The battery of a prosthetic leg takes a jolt at every step. Its block of pouch cells must not knock against the plastic case, and must not be pressed at its edges.

- Cell block: back face 41 × 129 mm, about 0.3 kg, soft foil pouches.
- Case floor behind it: flat, drawn 1 mm from the cells.
- In front of the cells: nearly 3 mm left free for them to swell, so nothing there presses them back.
- The cells are held to the floor through this piece, so both of its faces must take adhesive.
- Cell size varies a little from pack to pack.
- 200 a year.

The gap is drawn at only 1 mm. What the cell blocks vary goes into the free room in front, so nothing needs fitting, but a hard spacer would pass on every jolt and a compressible sheet is better. The foam is drawn 1.5 mm thick. Closed to 1 mm it would be squeezed by a third, but nothing in front of the cells holds it so. Once they are bonded it springs back to about 1.5 mm, and the adhesive alone keeps it in contact. The cells then stand about 0.5 mm further forward, and of their 2.9 mm to swell about 2.4 mm is left. The foam gives the 0.5 mm back only when the front already presses on the pouches, so the piece as drawn misses the free room. The sheet must be 1 mm thick, which puts the cells where they are drawn. It still has travel for a jolt: at 10 g the 0.3 kg block presses with about 30 N on 46 cm², or 6 kPa, far less than it takes to close a firm foam.

The piece measures 38 × 122 mm. It ends 1.5 mm inside the cells' long edges and 3.5 mm inside their ends, so the pressure falls on the flat of the pouches and not on their folded borders. The corners are rounded to 2 mm.

A plain outline with two flat faces is laser cut from sheet and bonded on both sides.

The part in OpenSCAD (millimetres):

```openscad
// Cell foam.

$fn = 96;

cell_foam = [38, 122];
thickness = 1.5;
corner_radius = 2;

// A rectangle about the origin, with rounded corners.
module patch(size, radius) {
    offset(r = radius)
        square([size.x - 2 * radius, size.y - 2 * radius], center = true);
}

linear_extrude(height = thickness)
    patch(cell_foam, corner_radius);
```
